Students work beside this robot arm, and the belt drive and cables on the outer side of its elbow need a closed, removable cover with a clean front, 60 times a year. It seats on a flat aluminium face 106 mm wide that runs from the foot up to a half circle of 53 mm radius about a point 140 mm high; the upright behind this face is 13 mm thick, and its rear can be reached with a hex key within 40 mm of the middle, at heights of about 24 and 97 mm. Measured from the face, the cables stand out 36 mm, and a coupler hood fills 34 mm to each side of the middle between heights of 47 and 89 mm.

The rear of the upright can be reached, so the screws come from there and the front stays unbroken. Four bosses, 8 mm in diameter, run from the face to the cover's front wall. Each has a 4 mm hole, 9 mm deep, for a 6 mm threaded insert, because M3 threads cut in nylon would wear with repeated service.

The bosses stand 36 mm from the middle at heights of 24 and 97 mm, which puts them below and above the coupler hood.

The shell follows the upright's outline with 2.5 mm walls, a closed floor and an open back. It is 39 mm deep. That leaves 36.5 mm inside, so the cables only just clear the front wall and may brush it. The front edges slope in by 6 mm over 12 mm.

At this volume I have it sintered in nylon and painted white.

The model, in build123d:

```python
"""Elbow cover. The foot is z = 0 and the middle y = 0; the face that it seats on is x = 68, and its front looks toward +x."""

import math
from dataclasses import dataclass, replace
from functools import cache
from build123d import *

J3_TO_J4 = 140
SPIGOT_PLAY = 0.08
MILLED_PLAY = 0.15
LARGEST_BORED = 100
FIT_SHARE = 0.0004
HEAD_SINK = 0.4
PITCH = {3: 0.5, 4: 0.7, 5: 0.8, 6: 1, 8: 1.25}
CLEARANCE = {3: 3.4, 4: 4.5, 5: 5.5, 6: 6.6, 8: 9}
COUNTERBORE = {3: 6.2, 4: 7.6, 5: 9.2, 6: 10.6, 8: 14}
WASHER = {4: (9, 0.8), 5: (10, 1)}  # captive under the heads that bear on slots
STOCK_LENGTHS = (6, 8, 10, 12, 14, 16, 20, 25, 30, 35, 40, 45, 50)
INSERT_D, INSERT_LENGTH, INSERT_BOSS = 4, 6, 8
BOTTOM = (Align.CENTER, Align.CENTER, Align.MIN)
TOP = (Align.CENTER, Align.CENTER, Align.MAX)
RUN_RISE = 6.5


@dataclass(frozen=True)
class Belt:
    """An HTD belt profile."""
    pitch: float
    width: float
    cord: float  # from the pulley's rim to the pitch line
    back: float
    tooth_r: float
    tooth_h: float
    flange: float
    hub: float
    set_screw: int

    def pitch_d(self, teeth):
        return teeth * self.pitch / math.pi

    def rim_d(self, teeth):
        return self.pitch_d(teeth) - 2 * self.cord

    @property
    def pulley_w(self):
        return self.width + 1 + 2 * self.flange


HTD3 = Belt(pitch=3, width=9, cord=0.38, back=1.2, tooth_r=0.9, tooth_h=1.2, flange=1, hub=6, set_screw=3)
FLANGE_RISE = 2


@dataclass(frozen=True)
class Motor:
    """An AC servo motor with its encoder and brake; the flange face is z = 0, the sockets face +x."""
    name: str
    watts: int
    amps: float
    frame: float
    length: float
    brake: bool
    grams: int
    pilot: float = 30
    bolt_circle: float = 46
    thread: int = 4
    flange_t: float = 5
    flat: float = 26
    shaft_d: float = 8
    shaft_l: float = 25
    plate_t: float = 5
    pulley_teeth: int = 24
    plug_back: float = 34
    towers: tuple = ()  # raised sockets: distance behind the flange, length, height

    rotor_d = property(lambda m: m.frame / 2)
    rotor_end = property(lambda m: m.length - ENCODER_CAP - 0.6 * m.frame * m.brake - 6)
    rotor_grams = property(lambda m: 0.00785 * math.pi / 4 * (m.rotor_d**2 * (m.rotor_end - ROTOR_START) + m.shaft_d**2 * (m.shaft_l + m.length - m.rotor_end)))

    @property
    def torque(self):
        return self.watts / (3000 * math.pi / 30)


ARM_MOTOR = Motor("Upper arm motor", 100, 1.1, 40, 100, True, 700)
ELBOW_MOTOR = Motor("Elbow motor", 150, 1.1, 40, 118, True, 800, plug_back=101)
ENCODER_CAP = 18
ROTOR_START = 10
TENSION_TRAVEL = 2.5


@dataclass(frozen=True)
class MotorPlate:
    """A plate that a spring scale pulls along its x to tension the belt."""
    name: str
    length: float
    width: float
    slots_x: tuple
    slots_y: float
    thread: int
    slotted: bool = True


@dataclass(frozen=True)
class Joint:
    """A cartridge round a hat-type strain wave unit. Its output face is z = 0, its pulley lies toward -z, its zero marks face +x."""
    name: str
    housing_d: float
    flange_d: float
    length: float  # output face to mounting face
    size: int
    ring: tuple  # outside, bolt circle, height, holes
    spline: tuple  # outside, bolt circle, height above the ring, holes
    bare: int  # the direction in which ribs or the cable slot leave no room for the link's screws
    thread: int
    grams: int
    rating: tuple  # the reducer's rated and peak torque
    web: float
    floor: float
    sink: float
    spigot_d: float
    pilot_d: float
    pilot_h: float
    bearing: str
    bore: float
    guard_bearing: str  # in the pulley; it carries the guard tube's far end
    belt: Belt
    belt_length: int
    belt_z: float
    teeth: int
    motor: Motor
    guard_out: float = 0.5  # how far the guard tube stands out of the pulley
    ring_room: float = 0  # more play in the housing, for the wider H6 of a large ring

    number = property(lambda j: int(j.name[1]))
    guard_d = property(lambda j: BEARINGS[j.guard_bearing][0])
    guard_wall = property(lambda j: 1.5 if j.guard_d > 20 else 1)
    shaft_d = property(lambda j: BEARINGS[j.bearing][0])
    bearing_d = property(lambda j: BEARINGS[j.bearing][1])
    seat_d = property(lambda j: j.bearing_d - SEAT_GRIP[j.bearing])
    spigot_play = property(lambda j: SPIGOT_PLAY if j.spigot_d <= LARGEST_BORED else MILLED_PLAY)
    fit_room = property(lambda j: round(j.ring[0] * FIT_SHARE, 2))  # more play on the larger links' pilots
    bearing_w = property(lambda j: BEARINGS[j.bearing][2])
    seal_d = property(lambda j: SEALS[j.shaft_d][0])
    seal_w = property(lambda j: SEALS[j.shaft_d][1])
    cup_d = property(lambda j: round(j.size * 2.54, 1))
    ring_top = property(lambda j: -j.web - j.spline[2])
    ring_seat = property(lambda j: j.ring_top - j.ring[2])
    flange_t = property(lambda j: -j.ring_top - j.thread - 1)
    housing_top = property(lambda j: -j.flange_t - 1)
    is_drum = property(lambda j: j.length + j.ring_seat > j.floor)
    oring_bore = property(lambda j: j.ring[1] - j.thread - 6)
    face_oring_bore = property(lambda j: math.floor(j.spline[1] - CLEARANCE[j.thread] - 1.6) - 2 * FACE_ORING_CORD)
    front_seat = property(lambda j: -FRONT_BEARING_Z - j.bearing_w)
    rear_top = property(lambda j: j.floor - j.length - ORING_ROOM)
    rear_seat = property(lambda j: j.rear_top - j.bearing_w)
    housing_end = property(lambda j: j.rear_seat - SEAL_GAP - j.seal_w)
    boss_d = property(lambda j: j.bearing_d + 5)
    wave_top = property(lambda j: -j.web - 2)
    wave_seat = property(lambda j: j.wave_top - j.spline[2] / 2)
    hub_top = property(lambda j: j.belt_z + j.belt.pulley_w / 2 + j.belt.hub)
    pulley_end = property(lambda j: j.belt_z - j.belt.pulley_w / 2)
    shaft_end = property(lambda j: j.pulley_end + BEARINGS[j.guard_bearing][2] + PULLEY_WEB + 0.2)
    guard_end = property(lambda j: j.pulley_end - j.guard_out)
    guard_length = property(lambda j: j.pilot_h - j.guard_end)
    pulley_bore = property(lambda j: j.shaft_d - 1)
    passage_d = property(lambda j: max(round(j.belt.rim_d(j.teeth)) + 2 * FLANGE_RISE, j.boss_d) + 2)
    belt_ratio = property(lambda j: j.teeth / j.motor.pulley_teeth)

    @property
    def centres(self):
        """The motor's distance from the axis, from the stock belt's length."""
        large, small = self.belt.pitch_d(self.teeth), self.belt.pitch_d(self.motor.pulley_teeth)
        straight = self.belt_length - math.pi * (large + small) / 2
        return round((straight + math.sqrt(straight**2 - 2 * (large - small) ** 2)) / 4, 1)


BEARINGS = {"6701": (12, 18, 4), "6704": (20, 27, 4), "6705": (25, 32, 4), "6803": (17, 26, 5), "6804": (20, 32, 7), "6805": (25, 37, 7), "6806": (30, 42, 7), "6807": (35, 47, 7)}
SEAT_GRIP = {"6803": 0.01, "6804": 0.01, "6805": 0.015, "6806": 0.02, "6807": 0.02}
SEALS = {16: (30, 7), 17: (23, 3), 20: (28, 4), 25: (33, 4), 30: (37, 4), 35: (42, 4)}
ORING_ROOM = 1.15
SEAL_GAP = 0.85
FACE_ORING_CORD = 1
FRONT_BEARING_Z = 2
PULLEY_WEB = 0.8
J3 = Joint("J3", housing_d=104, flange_d=88, length=51, size=20, ring=(90, 84, 18, 12), spline=(70, 62, 15, 16), bare=0, thread=3, grams=810, rating=(52, 107),
           web=9, floor=9, sink=6, spigot_d=98, pilot_d=50, pilot_h=6, bearing="6806", bore=22, guard_bearing="6704",
           belt=HTD3, belt_length=357, belt_z=-68.5, teeth=44, motor=ARM_MOTOR)
J4 = Joint("J4", housing_d=86, flange_d=86, length=90, size=17, ring=(80, 74, 18, 12), spline=(60, 54, 14, 16), bare=90, thread=3, grams=570, rating=(31, 70),
           web=9, floor=13, sink=3, spigot_d=82, pilot_d=44, pilot_h=4, bearing="6805", bore=21, guard_bearing="6704",
           belt=HTD3, belt_length=252, belt_z=-107.5, teeth=36, motor=ELBOW_MOTOR, guard_out=9)
SMALL_MOTOR_PLATE = MotorPlate("Small motor plate", 50, 62, (-12, 12), 26, 4)


@dataclass(frozen=True)
class Stop:
    """A hard stop: a sleeve on a cap screw."""
    name: str
    d: float
    height: float
    thread: int


ARM_POST = Stop("J3 stop post", 14, 30, 5)
ELBOW_PIN = Stop("J4 stop pin", 10, 10, 4)
J3_DOG_AT = (50, 46)
EAR_R, EAR_NOTCH = 9, 23


@dataclass(frozen=True)
class Fork:
    """A link that stands on a roll joint and carries a pitch joint: platform, upright, two ribs and a cover. Its origin is the roll joint's output."""
    name: str
    roll: Joint
    pitch: Joint
    height: float
    half: float
    left: float
    platform_t: float
    inner: float  # x of the upright's two faces
    outer: float
    rib_t: float
    rib_arc: tuple  # toe, a point on the way, top
    cover_face: float
    cover_bevel: tuple  # along x, across
    mark: tuple  # the way that the pitch joint's zero marks face
    dog: Stop
    dog_at: tuple
    plate: MotorPlate
    thread: int
    screws_y: tuple
    dowel_y: float
    rib_thread: int
    rib_screws_x: tuple
    rib_screws_z: tuple
    cover_screws: tuple  # y, z
    hood_screw: tuple  # y, z
    row_z: float  # where the couplers lie on the hood
    bight_x: float  # how far the cables' slack hangs out in the cover
    earth_y: float
    pin: Stop = None
    pin_at: tuple = ()
    side_hole: tuple = ()
    slotted_cover: bool = False
    crown_rise: float = 0

    run_z = property(lambda f: f.platform_t + RUN_RISE)
    crown_z = property(lambda f: f.height + f.crown_rise)
    output_x = property(lambda f: f.inner + f.pitch.sink - f.pitch.length)
    middle_x = property(lambda f: (f.inner + f.outer) / 2)
    rib_y = property(lambda f: f.half - f.rib_t / 2)
    motor_z = property(lambda f: f.height - f.pitch.centres)
    motor_x = property(lambda f: f.outer - f.pitch.motor.plate_t)
    pocket_l = property(lambda f: f.plate.length + 2 * TENSION_TRAVEL + 1)
    deck_under = property(lambda f: f.output_x - f.pitch.guard_end - 1)
    deck = property(lambda f: f.deck_under + HOOD_WALL)


ELBOW = Fork("Elbow", J3, J4, J3_TO_J4, half=53, left=-51, platform_t=12, inner=55, outer=68, rib_t=10, rib_arc=(17, (-4, 36), (47, 100)),
             cover_face=107, cover_bevel=(12, 6), mark=(0, -1, 0), dog=ARM_POST, dog_at=J3_DOG_AT,
             plate=SMALL_MOTOR_PLATE, thread=5, screws_y=(20, 43), dowel_y=29, rib_thread=4, rib_screws_x=(-14, 25), rib_screws_z=(36, 76),
             cover_screws=((-36, 24), (36, 24), (-36, 97), (36, 97)), hood_screw=(25, 96), row_z=68, bight_x=101, earth_y=-33,
             pin=ELBOW_PIN, pin_at=(37, 63), side_hole=(49, 22))
COVER_SLOT_W = 6.5
COVER_WALL = 2.5
COVER_FOOT = 4
HOOD_WALL = 1.6
UP = (0, 0, 1)
DOWN = (0, 0, -1)
RIGHT = (1, 0, 0)
LEFT = (-1, 0, 0)
BACK = (0, 1, 0)


def seat(origin, z_dir=UP, x_dir=None):
    return Plane(origin, x_dir=x_dir or (BACK if z_dir[0] else RIGHT), z_dir=z_dir).location


@dataclass
class Screws:
    """Like screws: their thread, the places that their heads bear on (z points to the head), and the thickness that they clamp."""
    d: int
    spots: list
    grip: float
    kind: str = "ISO4762"
    bite: float = 1.5

    washer_t = property(lambda s: WASHER[s.d][1] if s.kind == "ISO10644" else 0)
    length = property(lambda s: next(n for n in STOCK_LENGTHS if n >= s.washer_t + s.grip + s.bite * s.d - 0.01))
    tap_depth = property(lambda s: math.ceil(2 * (s.length - s.washer_t - s.grip + 1.5 * PITCH[s.d])) / 2)
    name = property(lambda s: f"{dict(ISO4762='Cap', ISO7380='Button', ISO10644='Washer')[s.kind]} screw M{s.d}x{s.length}")

    def at(self, place):
        return replace(self, spots=[place * spot for spot in self.spots])


def screws(d, points, way, grip, **more):
    """Heads on the face at these points."""
    return Screws(d, [seat(p, way) for p in points], grip, **more)


def sunk_screws(d, points, way, through, **more):
    """Heads counterbored into the face at these points."""
    depth = d + HEAD_SINK
    return Screws(d, [seat(p, way) * Location((0, 0, -depth)) for p in points], through - depth, **more)


def fork_cover_screws(f):
    if f.slotted_cover:
        return screws(3, [(f.outer + COVER_FOOT, y, z) for y, z in f.cover_screws], RIGHT, COVER_FOOT)
    return sunk_screws(3, [(f.inner, y, z) for y, z in f.cover_screws], LEFT, f.outer - f.inner, bite=1.3)


def clearance_holes(pattern, sunk=False):
    with Locations(*pattern.spots):
        Cylinder(CLEARANCE[pattern.d] / 2, pattern.grip, align=TOP, mode=Mode.SUBTRACT)
        if sunk:
            Cylinder(COUNTERBORE[pattern.d] / 2, pattern.d + HEAD_SINK, align=BOTTOM, mode=Mode.SUBTRACT)


def has_ear(f):
    return f.dog_at[0] > f.outer


def cover_body(f, wall):
    """A pitch cover's outside, or with a wall the room in it."""
    half, face, (along, across) = f.half - wall, f.cover_face - wall, f.cover_bevel
    slope = math.atan2(across, along)
    side_end = f.cover_face - along - wall * math.tan(slope / 2)
    face_half = half - (face - side_end) * math.tan(slope)
    with BuildPart() as part:
        with BuildSketch(Plane.XY.offset(f.crown_z)) as crown:
            Polygon((f.outer, 0), (face, 0), (face, face_half), (side_end, half), (f.outer, half), align=None)
        revolve(crown.sketch, Axis((0, 0, f.crown_z), RIGHT), 180)
        extrude(part.faces().filter_by(Plane.XY), amount=f.crown_z - wall, dir=DOWN)
    return part.part


def pitch_cover(f):
    outside = cover_body(f, 0)
    room = cover_body(f, COVER_WALL)
    depth = f.cover_face - f.outer
    with BuildPart() as part:
        add(outside)
        add(room, mode=Mode.SUBTRACT)
        spots = [seat((f.outer, y, z), RIGHT, UP if z > f.height else (0, math.copysign(1, y), 0)) for y, z in f.cover_screws]
        if f.slotted_cover:
            with BuildPart():
                with BuildSketch(*[Plane(spot) for spot in spots]):
                    SlotCenterPoint((5, 0), (0, 0), COVER_SLOT_W + 4)
                extrude(amount=depth)
                add(outside, mode=Mode.INTERSECT)
            with BuildSketch(*[Plane(spot).offset(COVER_FOOT) for spot in spots]):
                SlotCenterPoint((5, 0), (0, 0), COVER_SLOT_W)
            extrude(amount=depth, mode=Mode.SUBTRACT)
            clearance_holes(fork_cover_screws(f))
        else:
            with Locations(*spots):
                Cylinder(INSERT_BOSS / 2, depth - 1, align=BOTTOM)
                Cylinder(INSERT_D / 2, INSERT_LENGTH + 3, align=BOTTOM, mode=Mode.SUBTRACT)
        if has_ear(f):
            with Locations((f.outer, f.half, 0)):
                Box(f.dog_at[0] + EAR_R + 1 - f.outer, EAR_NOTCH, f.platform_t + 0.5, align=(Align.MIN, Align.MAX, Align.MIN), mode=Mode.SUBTRACT)
    return part.part


@cache
def make_elbow_cover():
    return pitch_cover(ELBOW)


result = make_elbow_cover()
```
